- A robotic mower's front beam rocks ±3.5° on this pin, which stands out from a steel bracket plate.
- Plate: 9.53 mm thick S355 with a 32.2 mm hole. A plastic wall lies about 4 mm behind it, so nothing may stand out there.
- On the pin turns a boss with two plastic bushes, bore 30 mm, flanges 42 mm across. Over the flanges the stack is 54.5 mm long and starts 1.47 mm from the plate's front face. It needs 0.3 mm of end play.
- A 3.04 mm washer keeps the boss on, held by an M8 × 16 bolt on the pin's axis.
- Worst load: 374 N m of bending and 1,000 N of thrust toward the plate, when the mower hits a post.
- Wet grass and hosing. 500 a year.

Bending decides this pin. The bushes fix the journal at 29.94 mm, where 374 N m gives 374,000 / 2,635 = 142 MPa. The pin is of duplex stainless steel 1.4462, which yields at 450 MPa, a factor of 3.2, and is welded to the plate with 2209 filler.

It is turned from bar in one piece. A 32 mm spigot locates it in the plate and ends 2 mm short of the rear face, which leaves a recess for the weld, so nothing stands out toward the plastic wall. A 42 mm collar, 1.47 mm thick, rests on the front face and passes the thrust from the bush's flange into the plate.

The journal ends 56.27 mm from the plate, which gives the boss its 0.3 mm of play once the washer is tight. The M8 thread is 16 mm deep for the 13 mm of bolt that enters, and it stays far from the highly stressed root. The journal is masked when the bracket is powder coated, since a coat would fill the bushes' clearance. That leaves bare metal in the wet. S355 would be strong enough there, with a factor of 2.4, but it would rust, fill the journal's 0.06 mm of clearance and wear the bushes; hence the stainless steel. The coat runs over the weld and the collar's rim, which keeps water out of the joint between the two steels.

The part in build123d (millimetres):

```python
"""Pivot pin, of duplex stainless steel 1.4462."""

import math
from build123d import *

T_HEAVY = 9.53
END_PLAY = 0.3
PIVOT_D = 30
PIVOT_SPIGOT = 32
BRACKET_Y = -573
BOSS_Y = (-636.5, -586)
PIVOT_BUSH = (30, 34, 26, 42, 2)
PIN_BOLT_THREAD = 16
DOWN = (Align.CENTER, Align.CENTER, Align.MAX)


def outline(points, plane=Plane.XY):
    """A sketch through corners (u, v) or (u, v, radius)."""
    area = sum(a[0] * b[1] - a[1] * b[0] for a, b in zip(points, [*points[1:], points[0]]))
    with BuildSketch(plane) as sketch:
        Polygon(*[p[:2] for p in (points if area > 0 else points[::-1])], align=None)
        for p in points:
            if len(p) > 2 and p[2]:
                fillet(sketch.vertices().sort_by_distance((p[0], p[1], 0))[0], p[2])
    return sketch.sketch


def chamfered(points):
    """Corners (r, z) of a turned section, from corners that may carry a chamfer: (r, z, chamfer)."""
    out = []
    for before, p, after in zip([points[-1], *points], points, [*points[1:], points[0]]):
        if len(p) == 2:
            out.append(p)
            continue
        for q in (before, after):
            share = p[2] / math.dist(p[:2], q[:2])
            out.append((p[0] + (q[0] - p[0]) * share, p[1] + (q[1] - p[1]) * share))
    return out


def half_section(points):
    """The sketch to revolve about Z."""
    return outline(chamfered(points), Plane.XZ)


BRACKET_FACE = BRACKET_Y - T_HEAVY
PIN_SHOULDER = BRACKET_FACE - BOSS_Y[1] - PIVOT_BUSH[4]  # from the bracket to the rear bush
PIN_END = BRACKET_FACE - BOSS_Y[0] + PIVOT_BUSH[4] + END_PLAY
PIVOT_PIN = [
    (0, 2 - T_HEAVY), (PIVOT_SPIGOT / 2, 2 - T_HEAVY, 0.5), (PIVOT_SPIGOT / 2, 0), (PIVOT_BUSH[3] / 2, 0), (PIVOT_BUSH[3] / 2, PIN_SHOULDER),
    (PIVOT_D / 2 - 0.03, PIN_SHOULDER), (PIVOT_D / 2 - 0.03, PIN_END, 0.8), (0, PIN_END),
]

with BuildPart() as pin:
    revolve(half_section(PIVOT_PIN), Axis.Z)
    with Locations((0, 0, PIN_END)):
        Cylinder(4, PIN_BOLT_THREAD, align=DOWN, mode=Mode.SUBTRACT)  # M8

result = pin.part
```
